- Function: four of these hang a scrubber's front bumper below its chassis.
- Above: a 6 mm steel chassis plate, underside 276 mm over the floor, with a 9 mm hole on each post's axis.
- Below: a 5 mm steel bumper plate, its top face 75 mm over the floor, also with 9 mm holes.
- Load: the machine pushes against a wall with 600 N, shared by the four. The plates stay parallel.
- Spray, grit and brine reach it.
- The bumper must come off for service.
- Yearly need: 1,600.

This is a spacer that also bends. The distance between the plates, 276 − 75, fixes the length at 201 mm. I saw it from 16 mm bright mild steel bar, which needs no turning outside, and tap M8 at both ends, 20 mm deep. M8 × 20 screws through the plates then engage 14 mm above and 15 mm below, and the bumper comes off from underneath.

With both plates parallel, each post takes 150 N and bends most at its ends: 150 N × 100 mm = 15 N m. The tapped section, 16 mm outside and 8 mm inside, has 377 mm³, so the stress is 40 MPa. The square-sawn faces carry this moment by bearing on the plates, so they must be flat and the screws tight. Zinc plating protects it and leaves the threads usable, which powder would not.

The model, in FreeCAD:

```python
"""Bumper post. Z runs up its axis from its lower end, which stands 75 mm over the floor."""

import FreeCAD as App
import Part
from FreeCAD import Vector

CHASSIS_Z = 276
COARSE = {3: 0.5, 4: 0.7, 5: 0.8, 6: 1.0, 8: 1.25, 10: 1.5}  # pitches of the metric threads
BUMPER_Z = 70


def tap_drill(d):
    return round(d - COARSE[d], 1)


Z = Vector(0, 0, 1)
POST_D = 16
BUMPER_POST = CHASSIS_Z - BUMPER_Z - 5

d, depth = 8, 20
r, end = tap_drill(d) / 2, depth + 2 * COARSE[d]

profile = Part.makePolygon([
    Vector(0, 0, 0),
    Vector(d / 2, 0, 0),
    Vector(d / 2, 0, depth),
    Vector(r, 0, depth),
    Vector(r, 0, end),
    Vector(0, 0, end + 0.6 * r),
    Vector(0, 0, 0),
])
hole = Part.Face(profile).revolve(Vector(0, 0, 0), Z, 360)
holes = [hole, hole.mirror(Vector(0, 0, BUMPER_POST / 2), Z)]

part = Part.makeCylinder(POST_D / 2, BUMPER_POST)
for tool in holes:
    part = part.cut(tool)

result = part
Part.show(result)
```
